A tall landing gear for a training drone has four legs, each joining an upper tube to a ground tube. x is outward from the aircraft's middle, y the height above the floor.

- Upper tube: 8 mm outside, axis at (27, 183). Ground tube: the same, at (136, 10). Both run fore and aft, and must hold without play or glue.
- A bracket bears on one flat face, with an M3 screw at (50, 182.5) and a nut on the other face. The upper tube also passes through the bracket, which keeps the leg from turning on its screw. The screw leaves 8 mm for the leg. Inside x = 42 the bracket's flange overhangs at y = 195.3.
- On two corners of the aircraft the bracket lies in front of the leg, on two behind it.
- A payload carried ahead of the front legs may reach back between them, so the space inside x = 80 must be free below y = 150.
- Loads at the ground tube: 40 N upward in a hard landing; when it catches, 15 N fore and aft or up to 57 N sideways.
- 8,000 a year, and schools will stock it as a spare.

One spare should fit every corner, so both faces are alike and the leg can be turned over. It is moulded in ABS, which gives a little before it breaks, and parted on its middle plane.

The leg bows outward from the bracket and then drops steeply to the ground tube, which keeps the payload's space free. The bending moment grows toward the bracket, so the upper part is deep: two chords take it as push and pull, and a long slot sunk into each face leaves a 4 mm web between them. The shank is an I: a 4 mm web between 2.6 mm rims, 8 mm thick overall. The rims also resist fore-and-aft bending, which needs a pull test.

The 57 N sideways sets the shank's depth and the slot's web. Near y = 85 it bends the shank with 4.3 N m. A shank 7.5 mm deep would reach about 60 MPa there, and the curved chords of an open slot about 85 MPa at its end, while ABS yields at about 45 MPa. So the shank is 10.8 mm deep there, with the added depth on the outer side, clear of the payload; it runs out toward the ground tube, where the moment is small. Its section modulus is (8 × 10.8³ − 4 × 5.6³) / (6 × 10.8) = 145 mm³, which makes about 30 MPa. Halfway along the slot the leg is 17.5 mm deep and the slot 9.5 mm wide: 9.0 N m on (8 × 17.5³ − 4 × 9.5³) / (6 × 17.5) = 376 mm³ makes about 24 MPa, and the slot's end bears no more.

Each tube bore is 8.1 mm with eight small ribs that close it to 7.9 mm. They crush as the 8 mm tube is pressed in, and so take up the tolerances of both parts. Ramps at the ribs' ends let the tube start. The lower eye is 14 mm long, which steadies the ground tube.

CAD program (CadQuery, mm):

```python
"""Leg."""

import math
import cadquery as cq

DRAFT = 1
M3_CLEAR = 3.4
SKID_X = 136
CUSHION_D = 20
SKID_Z = CUSHION_D / 2
RAIL_X, RAIL_Z = 27, 183  # axis of the upper tube
LEG_T = 8
LEG_WEB = 4
LEG_RIM = 2.6
LEG_BORE, LEG_LEAD, LEG_GRIP, LEG_RIBS, LEG_RIB_D, LEG_RIB_L, LEG_RAMP = 8.1, 0.5, 7.9, 8, 2.4, 5, 1  # ramped crush ribs in each bore grip the tube
LEG_EYE_D, LEG_EYE_L, LEG_HEAD_D = 14, 14, 15
LEG_TOP, LEG_KNEE = (54, 194.5), (109.5, 148.5)
LEG_BACK, LEG_SHIN, LEG_HEEL = (84, 174), (139.5, 76), (139.7, 12)  # knee and shin stand out to make the shank deep enough for 57 N sideways
LEG_TOE, LEG_CALF, LEG_HOLLOW, LEG_THIGH, LEG_CHIN = (132.3, 12), (128, 80), (96, 139), (73, 160.5), (44, 174)
LEG_SLOT = [(61, 186.5), (82, 170.5), (101.5, 147.8), (97, 143.3), (78, 162), (61, 172)]
LEG_POCKET = [(31.5, 178.5), (44.5, 176.5), (58.5, 170.8), (58.5, 190.3), (51, 191.3), (31.5, 188)]
LEG_BOLT = (50, 182.5)


def rounded(wire, radius, corners=None):
    """The closed flat wire with the given corners (or all of them) filleted."""
    face = cq.Face.makeFromWires(wire)
    vertices = face.Vertices()
    if corners:
        vertices = [min(vertices, key=lambda v: (v.Center() - cq.Vector(*c)).Length) for c in corners]
    return face.fillet2D(radius, vertices).outerWire()


def drafted(rim, depth, angle):
    """A solid that rises by depth (falls, if negative) from a level outline, and narrows by angle on the way."""
    far = rim.offset2D(-abs(depth) * tan(angle), "intersection")[0]
    far = cq.Wire.assembleEdges(
        [
            cq.Edge.makeThreePointArc(e.positionAt(0), e.positionAt(0.5), e.positionAt(1)) if e.geomType() == "OFFSET" else e
            for e in far.Edges()
        ]
    )
    return cq.Solid.makeLoft([rim, far.moved(cq.Location((0, 0, depth)))], True)


def tan(degrees):
    return math.tan(math.radians(degrees))


def leg_plan():
    head_top, head_bottom = (RAIL_X - 2, RAIL_Z + LEG_HEAD_D / 2 - 1), (RAIL_X, RAIL_Z - LEG_HEAD_D / 2 + 1)
    plan = (
        cq.Workplane("XY")
        .moveTo(*LEG_TOP)
        .threePointArc(LEG_BACK, LEG_KNEE)
        .threePointArc(LEG_SHIN, LEG_HEEL)
        .lineTo(*LEG_TOE)
        .threePointArc(LEG_CALF, LEG_HOLLOW)
        .threePointArc(LEG_THIGH, LEG_CHIN)
        .lineTo(*head_bottom)
        .lineTo(*head_top)
        .close()
    )
    return rounded(plan.val(), 10, (LEG_TOP, LEG_KNEE, LEG_HOLLOW))


def leg_slot():
    """Between the upper part's chords; like the groove, it leaves a web."""
    slot = (
        cq.Workplane("XY")
        .moveTo(*LEG_SLOT[0])
        .threePointArc(*LEG_SLOT[1:3])
        .lineTo(*LEG_SLOT[3])
        .threePointArc(*LEG_SLOT[4:])
        .close()
    )
    return rounded(slot.val(), 2.5)


def leg_groove():
    """Along the shank, a rim's width inside both of its edges."""
    def inside(points, by, start, end):
        edge = cq.Edge.makeThreePointArc(*[cq.Vector(*p) for p in points])
        middle = edge.arcCenter()
        places = [edge.positionAt(t) for t in (start, (start + end) / 2, end)]
        return [(p + (middle - p).normalized() * by).toTuple()[:2] for p in places]

    outer, inner = inside((LEG_KNEE, LEG_SHIN, LEG_HEEL), LEG_RIM, 0, 0.98), inside((LEG_HOLLOW, LEG_CALF, LEG_TOE), -LEG_RIM, 0, 0.98)
    groove = (
        cq.Workplane("XY")
        .moveTo(*outer[0])
        .threePointArc(outer[1], outer[2])
        .lineTo(*inner[2])
        .threePointArc(inner[1], inner[0])
        .close()
    )
    return rounded(groove.val(), 0.8)


def turned(corners):
    """A round piece about z, from its half section (r, z)."""
    return cq.Workplane("XZ").polyline(corners).close().revolve(360, (0, 0, 0), (0, 1, 0))


def leg_bore(high):
    """Half a tube's bore, from the leg's middle to its mouth, less the ribs."""
    mouth, rib, land = LEG_BORE / 2 + high * tan(0.6), LEG_RIB_D / 2, LEG_RIB_L / 2
    bore = turned([(0, 0), (LEG_BORE / 2, 0), (mouth, high - LEG_LEAD), (mouth + LEG_LEAD, high), (0, high)])
    crush = turned([(0, 0), (rib, 0), (rib, land), (rib - 0.25, land + LEG_RAMP), (0, land + LEG_RAMP)]).val()
    ribs = (
        cq.Workplane("XY")
        .polarArray(LEG_GRIP / 2 + rib, 180 / LEG_RIBS, 360, LEG_RIBS)
        .eachpoint(lambda loc: crush.moved(loc))
    )
    return bore.cut(ribs)


def make_leg():
    """Lies flat: its x and y are the aircraft's x and z. Both faces are alike, so one leg serves all four corners."""
    half, recess = LEG_T / 2, (LEG_T - LEG_WEB) / 2
    leg = cq.Workplane(obj=drafted(leg_plan(), half, 2 * DRAFT))
    pocket_plan = rounded(cq.Wire.makePolygon([cq.Vector(*p) for p in LEG_POCKET], close=True), 2)
    for pocket in (leg_slot(), leg_groove(), pocket_plan):
        leg = leg.cut(drafted(pocket.moved(cq.Location((0, 0, half))), -recess, 5 * DRAFT))
    for at, d, high in (((RAIL_X, RAIL_Z), LEG_HEAD_D, half), (LEG_BOLT, 8, half), ((SKID_X, SKID_Z), LEG_EYE_D, LEG_EYE_L / 2)):
        leg = leg.union(cq.Solid.makeCone(d / 2, d / 2 - high * tan(2 * DRAFT), high, cq.Vector(*at)))
    for at, high in (((RAIL_X, RAIL_Z), half), ((SKID_X, SKID_Z), LEG_EYE_L / 2)):
        leg = leg.cut(leg_bore(high).translate((*at, 0)))
    leg = leg.cut(cq.Solid.makeCone(M3_CLEAR / 2, M3_CLEAR / 2 + half * tan(DRAFT), half, cq.Vector(*LEG_BOLT)))
    return leg.mirror("XY", union=True)


result = make_leg()
```
